A mixer's planet carrier is keyed to the lower end of the main shaft, and a dome nut M12, 18 mm across flats, holds it on from below. This part goes between nut and carrier. The carrier's hub has a 22 mm bore with a 6 mm keyway whose floor is 13.8 mm from the axis and open at the bottom. The hub's face lies in a round recess of 30.5 mm diameter. The shaft's shoulder stops 0.3 mm short of that face, and only its M12 thread goes on. Grease must not come down the keyway, since food is mixed right below and the place is wiped every day. 1,500 are needed a year.

The nut is smaller than the hub's bore, so the washer has to bridge from the one to the other. That is why it is 6 mm thick, where a standard M12 washer has 2.5 mm.

It must also cover the keyway, whose corners lie √(13.8² + 3²) = 14.1 mm from the axis. At 30 mm diameter with 0.2 mm chamfers the flat face reaches 14.8 mm, and the washer still drops into the 30.5 mm recess. The shaft's shoulder ends short of the hub's face, so the washer clamps the hub.

It is turned from 304 stainless bar, because it hangs over the food and plating could wear off. The bore is 12.5 mm.

CAD program (FreeCAD, mm):

```python
"""End washer."""

import FreeCAD as App
import Part
from FreeCAD import Vector

END_WASHER_T = 6


def circles(shape, radius):
    return [
        e
        for e in shape.Edges
        if isinstance(e.Curve, Part.Circle) and abs(e.Curve.Radius - radius) < 1e-6
    ]


# it covers the carrier's keyway
washer = Part.makeCylinder(30 / 2, END_WASHER_T).cut(
    Part.makeCylinder(12.5 / 2, END_WASHER_T)
)
washer = washer.makeChamfer(0.2, circles(washer, 30 / 2))
result = washer.makeChamfer(0.5, circles(washer, 12.5 / 2))

Part.show(result)
```
